- Seat for a compression spring inside a square steel tube; used at three places in a lamp arm.
- Tube bore 12 mm, with a weld bead along the middle of one side, up to 0.5 mm high and 2 mm wide.
- Spring: 11.2 mm outside, pushing up to 283 N along the tube.
- A 4 mm pin across the tube, parallel to the side with the bead, holds the block. At two places it is fixed in the tube's walls; at the third it holds the block to the end of a steel strip, and the block slides with it.
- The strip is 7 x 1 mm, lies on the tube's axis and must pass through the block. The pin crosses its flat side.
- One part should serve all three places and go in either way up.
- 60,000 a year.

A block that slides in a coated tube should be plastic, and one that holds 283 N should be stiff. Glass-filled nylon does both and moulds to size.

The block is 11.6 mm square and 10 mm long, 0.2 mm clear of the bore on each side. Two opposite sides have a groove 3 mm wide and 0.5 mm deep for the weld bead, so it fits either way up.

A window of 7.6 x 2 mm runs through lengthwise for the strip. Where no strip passes it does no harm, so one mould serves all three places. The pin's hole is 4.2 mm, at mid-length and square to the strip's flat side. The pin bears on about 11.6 - 2 = 9.6 mm of nylon: 283/(4 x 9.6) = 7 MPa. The sides have a slight draft.

The model, in CadQuery:

```python
"""Spring block. A spring stands on it. It is pinned in a link, or on the end of the tie strip."""

import math

import cadquery as cq

SHOE_W = 11.6
ANCHOR_HOLE = 4.2
SEAT_L = 10
TIE_W = 7
TIE_T = 1
DRAFT = 0.6  # degrees

spread = SEAT_L / 2 * math.tan(math.radians(DRAFT))  # draft over half the length


def tie_window():
    w, t = TIE_W + 0.6, TIE_T + 1
    return (
        cq.Workplane("YZ", origin=(-SEAT_L / 2, 0, 0))
        .rect(w + 4 * spread, t + 4 * spread)
        .workplane(offset=SEAT_L)
        .rect(w, t)
        .loft(ruled=True)
    )


# clears the bead of the link's seam
seam_notch = (
    cq.Workplane("YZ", origin=(-SEAT_L / 2, SHOE_W / 2, 0))
    .rect(1 + 2 * spread, 3 + 2 * spread)
    .workplane(offset=SEAT_L / 2)
    .rect(1, 3)
    .workplane(offset=SEAT_L / 2)
    .rect(1 + 2 * spread, 3 + 2 * spread)
    .loft(ruled=True)
)

block = (
    cq.Workplane("YZ")
    .placeSketch(cq.Sketch().rect(SHOE_W, SHOE_W).vertices().fillet(1.2))
    .extrude(SEAT_L / 2, both=True, taper=DRAFT)
    .cut(seam_notch)
    .cut(seam_notch.mirror("XZ"))
    .cut(tie_window())
    .cut(cq.Workplane("XY").circle(ANCHOR_HOLE / 2).extrude(SHOE_W, both=True))
)

result = block
```
